The stator of a 20 kW standby alternator needs insulation between its coils, of 120 to 150 V each, and the earthed steel core, in each of 36 slots. Measured from the shaft's axis, a slot runs from radius 74 to a full-round bottom at 97 and is 7 mm wide; the core is 190 mm long and twisted by 10 degrees from end to end, and the coils leave it straight for 6 mm before they turn. In the fullest slots, four conductors of 15 mm² share the room with a 1.5 mm thick wedge that closes it at radius 74, the copper reaches about 170 °C (130 K over 40 °C air), and 20,000 alternators a year take 720,000 pieces.

Copper at 170 °C against a steel slot calls for a thin insulator that stands the heat and can follow a twist. I take aramid paper 0.3 thick, cut on steel rules and folded hot over a form.

- **Section:** a U, 7 across and 23 deep, with an outside radius of 3.5 at its bottom. It lies flat on the slot's wall, so no room is lost behind it.
- **Thickness:** it leaves 6.4 between the legs. Under the wedge that is about 131 mm² for 4 x 15 = 60 mm² of copper.
- **Legs:** they run up to radius 74, beside the wedge, so no wire can reach a tooth past their edge.
- **Length:** 198, or 4 beyond the core at each end. That keeps the wire off the sharp edges of the end laminations, and stops 2 short of where the coils turn.

It is folded straight. The paper takes the core's twist as it is pushed in.

The part in FreeCAD (millimetres):

```python
"""Slot liner."""

import FreeCAD as App
import Part
from FreeCAD import Vector

CORE_X = (-320, -130)
SLOT_W = 7
SLOT_R = (74, 97)
SLOT_LINER = 0.3
LINER_X = (CORE_X[0] - 4, CORE_X[1] + 4)

# Drawn straight, as it is folded; in the slot the paper takes the stack's twist, as its thin wedge does
half, (r0, r1) = SLOT_W / 2, SLOT_R
inner = half - SLOT_LINER
bend_y = r1 - half
x = LINER_X[0]

profile = Part.Wire([
    Part.makeLine(Vector(x, r0, -half), Vector(x, bend_y, -half)),
    Part.Arc(Vector(x, bend_y, -half), Vector(x, r1, 0), Vector(x, bend_y, half)).toShape(),
    Part.makeLine(Vector(x, bend_y, half), Vector(x, r0, half)),
    Part.makeLine(Vector(x, r0, half), Vector(x, r0, inner)),
    Part.makeLine(Vector(x, r0, inner), Vector(x, bend_y, inner)),
    Part.Arc(Vector(x, bend_y, inner), Vector(x, r1 - SLOT_LINER, 0), Vector(x, bend_y, -inner)).toShape(),
    Part.makeLine(Vector(x, bend_y, -inner), Vector(x, r0, -inner)),
    Part.makeLine(Vector(x, r0, -inner), Vector(x, r0, -half)),
])
liner = Part.Face(profile).extrude(Vector(LINER_X[1] - LINER_X[0], 0, 0))

result = liner
Part.show(result)
```
